- Task: let a tension spring carry a camera slide evenly over its 200 mm of upright travel.
- The slide weighs 56 N and hangs from a rope on a pulley, at 40 mm radius. The cam sits on the pulley's outer face and turns with it, 5 radians in all.
- Spring: about 0.73 N/mm. It pulls with 72 N when the slide is at the top and 145 N at the bottom, if its rope moves 100 mm.
- Spring rope: 1.2 mm stainless, which must not bend over less than 25 diameters. Its end is a loop.
- Axle: a screw with a 13 mm head, which stands still in the cam's middle.
- Room: a cover wall 19 mm from the pulley's outer face.
- The pulley can be tapped for M3.
- 150 a year, indoors, in a warm cover.

To lift evenly, the spring's lever must shrink as its pull grows. It goes from 30 mm to 15 mm: 72 x 30 / 40 = 54 N at the top, and 145 x 15 / 40 = 54 N at the bottom. Between them 1/r² rises evenly with the angle, which keeps pull times lever constant for a linear spring. That is 2 N short of the slide's weight, which the drive carries.

The smallest lever, 15 mm, is also the rope's limit: 30 mm is 25 times 1.2. The metal is cut 0.6 mm inside the lever, half the rope's thickness.

The cam is 8 mm wide, with a 72 mm flange of 2 mm in one piece, so the rope runs between flange and pulley. Cam and flange are milled from aluminium flat bar. Three M3 screws hold it to the pulley; one passes through a small post at the cam's nose, which takes the rope's loop. A 14.5 mm hole clears the axle's head.

The post stands 31.4 mm from the axis, so that the rope runs straight onto the cam's edge. At 29 mm the rope would bend about 14 degrees over the sharp corner where the edge begins, which breaks its limit, and the lift at the very top would be only 72 x 29 / 40 = 52 N. The flange is 72 mm across to cover the post with the loop round it, which reaches 31.4 + 3 + 1.2 = 35.6 mm from the axis. The pulley's tapped hole for the post must stand at 31.4 mm too, at the same angle as in the cam; this is asked of the pulley's designer.

Near the top the rope hangs from the post alone, and the lift is 57 to 59 N instead of 54, up to 3 N over the slide's weight, which the drive holds. At the bottom of the travel the post comes round beside the hanging rope, and its loop clears that by 1.3 mm.

CAD program (CadQuery, mm):

```python
"""Balance cam. The spring's rope is looped round a post at its nose, which is a part of its own.
z = 0 is the pulley's inner face; the cam sits on the outer one, at z = 12."""

import math
import cadquery as cq

TRAVEL_Z = 200
CLEARANCE = {2: 2.4, 3: 3.4, 4: 4.5, 5: 5.5, 6: 6.6, 8: 9, 10: 11}
WIRE_D = 1.2
BALANCE_R = 40
BALANCE_W = 12
CAM_R, CAM_W, CAM_FLANGE = (30, 15), 8, (72, 2)  # longest and shortest lever
CAM_SWEEP, CAM_POST_R = math.degrees(TRAVEL_Z / BALANCE_R), 31.4  # the post stands in line with the start of the cam's edge


def polar(radius, angle):
    return radius * math.cos(math.radians(angle)), radius * math.sin(math.radians(angle))


CAM_SCREWS = [polar(radius, angle) for radius, angle in ((14, 100), (12.5, 45), (CAM_POST_R, CAM_SWEEP / 2))]


def cam_lever(share):
    """The spring's lever at that share of the way down: it shortens as the spring's pull grows, and keeps the lift even."""
    return 1 / math.sqrt(CAM_R[0] ** -2 + share * (CAM_R[1] ** -2 - CAM_R[0] ** -2))


points = [polar(cam_lever(share) - WIRE_D / 2, CAM_SWEEP * (0.5 - share)) for share in (0.06 + 0.08 * k for k in range(13))]

cam = cq.Workplane("XY", origin=(0, 0, BALANCE_W)).moveTo(*points[0])
for k in range(0, 12, 2):
    cam = cam.threePointArc(points[k + 1], points[k + 2])
cam = cam.close().extrude(CAM_W)

flange = cq.Workplane("XY", origin=(0, 0, BALANCE_W + CAM_W)).circle(CAM_FLANGE[0] / 2).extrude(CAM_FLANGE[1])

result = (
    cam.union(flange)
    .faces(">Z").workplane(origin=(0, 0, 0))
    .hole(14.5)
    .faces(">Z").workplane(origin=(0, 0, 0))
    .pushPoints(CAM_SCREWS)
    .hole(CLEARANCE[3])
)
```
